This part closes the right end of a machine's 160 x 160 mm box beam and of the guide rails in front of it. Take the beam's centre as datum. Threads for four M6 screws lie at 38 mm front and back, 63 mm up and down. The rails and their stops reach 153 mm forward. A sheet cover, 1.5 mm thick and 150 mm high outside, slides over the front from the left, its outer face 190 mm forward and its folded edges reaching back to 177 mm; this end must hold it by two M3 screws, from above and below, 182 mm forward. An air filter of about half a kilo hangs outside on a bracket with two screws, 114 and 152 mm forward and 18 mm up. Its 8 mm hose enters 58 mm forward and 3 mm down. Fitters need to get a hand into the beam. Build rate is 120 a year.

One flat plate can do all of this: 6 mm S235, laser-cut, drilled and tapped in a jig, then powder coated. It covers the beam's 160 mm height and runs from its back face to 175 mm forward, past the rail stops.

A nose continues to 188 mm, 0.5 mm short of the inside of the cover's face. It is 146 mm high, 1 mm less than the cover's inner height. A nose of the full 147 mm has no play, and the cover is coated inside too: at 0.1 mm a face, the four coats make that fit 0.4 mm too tight, before any error of folding. Keeping the coating off these edges cures only half of that. The missing millimetre leaves 0.6 mm of play between the coats.

The cover's M3 threads go into the plate's edge, which explains the 6 mm: 1.5 mm of metal stays on each side of the thread. The same thickness takes M5 threads for the filter bracket.

An 80 mm hole in the middle admits a hand with a key. The hose has a 14 mm hole, room for a grommet, with 11 mm of metal between the two.

The part in CadQuery (millimetres):

```python
"""Right end plate. The beam cover slides on to its nose."""

import cadquery as cq

THIN = 1.5
PITCH = {3: 0.5, 4: 0.7, 5: 0.8, 6: 1, 8: 1.25, 10: 1.5, 16: 2}  # ISO coarse threads
CLEAR = {3: 3.4, 4: 4.5, 5: 5.5, 6: 6.6, 8: 9, 10: 11}  # ISO 273 medium
MIDDLE = [(0, 0)]


def both(*values):
    return [side * v for v in values for side in (-1, 1)]


def grid(xs, ys):
    return [(x, y) for x in xs for y in ys]


def shifted(points, dx=0, dy=0):
    return [(x + dx, y + dy) for x, y in points]


COLUMN_Y = 780
BEAM = 160
BEAM_WALL = 5
BEAM_BACK = COLUMN_Y + BEAM / 2
COVER_Y = 590
COVER_H = 150
END_T = 6
END_FRONT = 605
NOSE_SCREW_Y = 598
HAND_HOLE = 80
END_LUG_H = 24
END_LUG_SCREWS = both(38)
END_LUG_ZS = both((BEAM - END_LUG_H) / 2 - BEAM_WALL)
AIR_PORT = (722, -3)
AIR_PORT_D = 14
FILTER_SCREWS = grid((628, 666), [18])


def pad(width, height, r, y):
    """An upright plate with rounded corners, its middle at y."""
    return cq.Workplane("XY").box(END_T, width, height).edges("|X").fillet(r).translate((0, y, 0))


def holes(body, d, at=MIDDLE):
    """Holes through the plate."""
    face = cq.Workplane("YZ", origin=(END_T / 2, 0, 0))
    return body.copyWorkplane(face).pushPoints(at).hole(d)


def tapped(body, thread, depth, at, face):
    """Blind threads down from a face; the tap drill goes three pitches further."""
    body = body.copyWorkplane(cq.Workplane(face)).pushPoints(at).hole(thread, depth)
    drill = round(thread - PITCH[thread], 1)
    return body.copyWorkplane(cq.Workplane(face)).pushPoints(at).hole(drill, depth + 3 * PITCH[thread])


def end_plate():
    """It is screwed on, so that the cutter runs out of the rail seats on the welded beam."""
    body = pad(BEAM_BACK - END_FRONT, BEAM, 2, (BEAM_BACK + END_FRONT) / 2 - COLUMN_Y)
    body = holes(body, HAND_HOLE)
    return holes(body, CLEAR[6], grid(END_LUG_SCREWS, END_LUG_ZS))


nose = COVER_H - 2 * THIN - 1  # room for four coats and errors of folding
plate = end_plate().union(pad(2 * (END_FRONT - COVER_Y - THIN - 0.5), nose, 2, END_FRONT - COLUMN_Y))
for side in both(1):
    face = cq.Plane((0, NOSE_SCREW_Y - COLUMN_Y, side * nose / 2), (1, 0, 0), (0, 0, side))
    plate = tapped(plate, 3, 6, MIDDLE, face)
plate = holes(plate, 5, shifted(FILTER_SCREWS, -COLUMN_Y))
plate = holes(plate, AIR_PORT_D, shifted([AIR_PORT], -COLUMN_Y))

result = plate
```
